A union for 12 ±0.1 mm PFA tube clamps each flared tube end on a nose of its body. The nut designed here does the clamping; 60,000 are needed a year. Distances run outward from the body's flange.

- The body's neck is M18 × 1.5, right hand, and ends at 8.2 mm. A cone at its root narrows from 19.8 to 18 mm in the first 0.5 mm.
- The nose beyond is 13.2 mm across. Its 45° cone ends 9.6 mm across at 15.7 mm.
- The flare on it is 15.8 mm outside, with a 1.35 mm wall on the cone.
- Finger-tight on the tube, the nut must stand 1.75 mm off the flange. Without a tube it runs up to the flange.
- It carries 500 N of clamp and 1.7 N m, at up to 150 °C, in acid fumes.
- Gloved fingers run it on; a 19 mm open spanner sets it.
- The tube gets pushed sideways, which mustn't disturb the seal.
- Room: 26 mm across, 26 mm long.

Clamping the flare evenly decides the inside. A 45° collar, parallel to the nose, ends 14.4 mm from the mouth. That puts it one wall thickness, 1.35 mm, off the nose's cone when the nut stands 1.75 mm from the flange. Its inner edge is rounded by 0.5 mm so that it doesn't cut the tube. Ahead of it, a 16.2 mm chamber clears the flare.

Behind the collar, about 9.5 mm of guide, 12.25 mm at its outer end, takes the tube's sideways push. It runs out through a 14 mm sleeve.

PFA withstands the fumes and the heat. At 60,000 a year the nut is injection moulded, and its threaded core screws out. The 18 grooves in the 23 mm barrel give gloved fingers a grip and also keep the nut from turning in the mould.

The 19 mm hexagon would be a thick lump if solid. Six pockets, 3.6 mm deep, leave a 0.9 mm shell with a web to each corner. Outside, the draft is 0.5°.

The model, in FreeCAD:

```python
"""Nut. Axis along z, origin in the mouth."""

import FreeCAD as App
import Part
from FreeCAD import Vector
from math import asin, cos, degrees, radians, sin, tan

LENGTH = 57
DRAFT = 0.5  # on the nut's outside, its pockets and its flare chamber
SLOPE = tan(radians(DRAFT))
TUBE_D, TUBE_BORE = 12, 9  # rated for metric PFA tube 12 x 9 only, flared by the installer
FLARE_WALL = 1.35  # the tube's wall where it is clamped, thinned by flaring
CONE = 45  # of nose, flare and collar, from square
CONE_SLOPE = tan(radians(CONE))
STANDOFF = 1.75  # nut to flange, finger-tight on the tube; setting it leaves 1 for retightening
THREAD_D = 18
LEAD_W, LEAD_H = 0.9, 0.5  # the threads' lead-ins, and the cone that braces the flange
BODY_HEX_L = 7.2
FLANGE_T = 0.8
NECK_L = 8.2
NOSE_L = 7.5
NOSE_LAND = 0.25
BORE_D = TUBE_BORE + 0.1  # at the tips, flush with the widest tube's bore
SEAT = BODY_HEX_L / 2 + FLANGE_T
NECK_END = SEAT + NECK_L
TIP, TIP_R = NECK_END + NOSE_L, BORE_D / 2 + NOSE_LAND
NUT_L = LENGTH / 2 - SEAT
BARREL_D, BARREL_L = 23, 14.7
SHOULDER_ANGLE, SHOULDER_R = 20, 1.2
SHOULDER_START = BARREL_L - SHOULDER_R * tan(radians(90 + DRAFT - SHOULDER_ANGLE) / 2)
GROOVES, GROOVE_W, GROOVE_L, GROOVE_ROOT_D = 18, 2.4, 12.4, 21.8
NUT_AF, HEX_END = 19, 21.3  # takes a 19 mm spanner
POCKET_DEPTH, POCKET_R = 3.6, 0.25
WALL = 0.9
GUIDE_D = TUBE_D + 0.25  # slides on the 12 mm tube with both at their limits
SLEEVE_D = 14  # leaves the least wall round the drafted guide
NUT_THREAD_L, RUN_OUT, RUN_OUT_FILLET = NECK_L + 1, 1, 0.8
CHAMBER_D, CHAMBER_FILLET = 16.2, 2  # follows the flare and its shoulder
COLLAR_R, COLLAR_ROUND = GUIDE_D / 2 + 0.1, 0.5  # rounded inner edge of the clamping cone
COLLAR = TIP - SEAT - STANDOFF - (COLLAR_R - TIP_R) * CONE_SLOPE + FLARE_WALL / cos(radians(CONE))

ORIGIN, AXIS = Vector(0, 0, 0), Vector(0, 0, 1)


def polar(r, angle, z=0):
    """The point at a radius and an angle in degrees."""
    return Vector(r * cos(radians(angle)), r * sin(radians(angle)), z)


def polygon(points):
    """A closed wire through the points."""
    return Part.makePolygon(points + points[:1])


def turned(*corners):
    """A solid of revolution from corners (r, z), or (r, z, fillet radius)."""
    points = [Vector(c[0], 0, c[1]) for c in corners]
    bends = []
    for i, c in enumerate(corners):
        p = points[i]
        if len(c) == 2:
            bends.append([p])
            continue
        back = (points[i - 1] - p).normalize()
        ahead = (points[(i + 1) % len(points)] - p).normalize()
        half = back.getAngle(ahead) / 2
        bends.append([p + back * (c[2] / tan(half)),
                      p + (back + ahead).normalize() * (c[2] / sin(half) - c[2]),
                      p + ahead * (c[2] / tan(half))])
    edges = []
    for i, bend in enumerate(bends):
        edges.append(Part.makeLine(bends[i - 1][-1], bend[0]))
        if len(bend) == 3:
            edges.append(Part.Arc(*bend).toShape())
    return Part.Face(Part.Wire(edges)).revolve(ORIGIN, AXIS, 360)


def nut_inside():
    """The room in the nut: countersink, thread, flare chamber, conical collar and tube guide."""
    chamber_start = NUT_THREAD_L + RUN_OUT
    chamber_end = COLLAR - (CHAMBER_D / 2 - COLLAR_R) * CONE_SLOPE
    return turned((0, 0), (THREAD_D / 2 + LEAD_W, 0), (THREAD_D / 2, LEAD_H),
                  (THREAD_D / 2, NUT_THREAD_L, RUN_OUT_FILLET),
                  (CHAMBER_D / 2 + (chamber_end - chamber_start) * SLOPE, chamber_start),
                  (CHAMBER_D / 2, chamber_end, CHAMBER_FILLET), (COLLAR_R, COLLAR, COLLAR_ROUND),
                  (GUIDE_D / 2, NUT_L), (0, NUT_L))


def hexagon(apothem, z):
    """A hexagon with a corner on +y."""
    return polygon([polar(apothem / cos(radians(30)), 30 + 60 * i, z) for i in range(6)])


def pocket_outline(apothem, inset, z):
    """The pocket on +x, between sleeve, shell and two webs, drawn inset with its corners' centres kept."""
    r = POCKET_R - inset
    web = WALL / 2 + POCKET_R
    root = SLEEVE_D / 2 + POCKET_R
    angle = 30 - degrees(asin(web / root))
    x = apothem - POCKET_R
    y = x * tan(radians(30)) - web / cos(radians(30))
    corners = [(Vector(x, -y, 0), -120, 0), (Vector(x, y, 0), 0, 120),
               (polar(root, angle), 120, 180 + angle), (polar(root, -angle), 180 - angle, 240)]
    points = [[centre + polar(r, a, z) for a in (start, (start + end) / 2, end)]
              for centre, start, end in corners]
    a, b, c, d = points
    return Part.Wire([
        Part.Arc(*a).toShape(), Part.makeLine(a[2], b[0]),
        Part.Arc(*b).toShape(), Part.makeLine(b[2], c[0]),
        Part.Arc(*c).toShape(), Part.Arc(c[2], Vector(root - r, 0, z), d[0]).toShape(),
        Part.Arc(*d).toShape(), Part.makeLine(d[2], a[0]),
    ])


radius = BARREL_D / 2
hex_l = HEX_END - SHOULDER_START

# Barrel with a rounded, conical shoulder
nut = turned((0, 0), (radius - BARREL_L * SLOPE, 0), (radius, BARREL_L, SHOULDER_R),
             (0, BARREL_L + radius * tan(radians(SHOULDER_ANGLE))))

# Grip grooves with radial flanks, open at the mouth
flank = Vector(2 * radius, GROOVE_W, 0)
sections = []
for z in (0, GROOVE_L):
    dy = z * SLOPE * flank.Length / flank.x
    sections.append(polygon([
        Vector(radius / 2, -GROOVE_W / 4 + dy, z), Vector(2 * radius, -GROOVE_W + dy, z),
        Vector(2 * radius, GROOVE_W - dy, z), Vector(radius / 2, GROOVE_W / 4 - dy, z)]))
root = Part.makeCone(GROOVE_ROOT_D / 2, GROOVE_ROOT_D / 2 + GROOVE_L * SLOPE, GROOVE_L)
groove = Part.makeLoft(sections, True, True).cut(root)
nut = nut.cut([groove.rotated(ORIGIN, AXIS, 90 + i * 360 / GROOVES) for i in range(GROOVES)])

# Hexagon
nut = nut.fuse(Part.makeLoft([hexagon(NUT_AF / 2, SHOULDER_START),
                              hexagon(NUT_AF / 2 - hex_l * SLOPE, HEX_END)], True, True))

# Six pockets leave a shell, and a web to each corner
pocket_af = NUT_AF / 2 - hex_l * SLOPE - WALL
pocket = Part.makeLoft([pocket_outline(pocket_af, POCKET_DEPTH * SLOPE, HEX_END - POCKET_DEPTH),
                        pocket_outline(pocket_af, 0, HEX_END)], True, True)
nut = nut.cut([pocket.rotated(ORIGIN, AXIS, 60 * i) for i in range(6)])

# Sleeve that keeps the tube's bending away from the seal
sleeve_l = NUT_L - HEX_END
nut = nut.fuse(Part.makeCone(SLEEVE_D / 2, SLEEVE_D / 2 - sleeve_l * SLOPE, sleeve_l, Vector(0, 0, HEX_END)))
nut = nut.cut(nut_inside())

result = nut.removeSplitter()
Part.show(result)
```
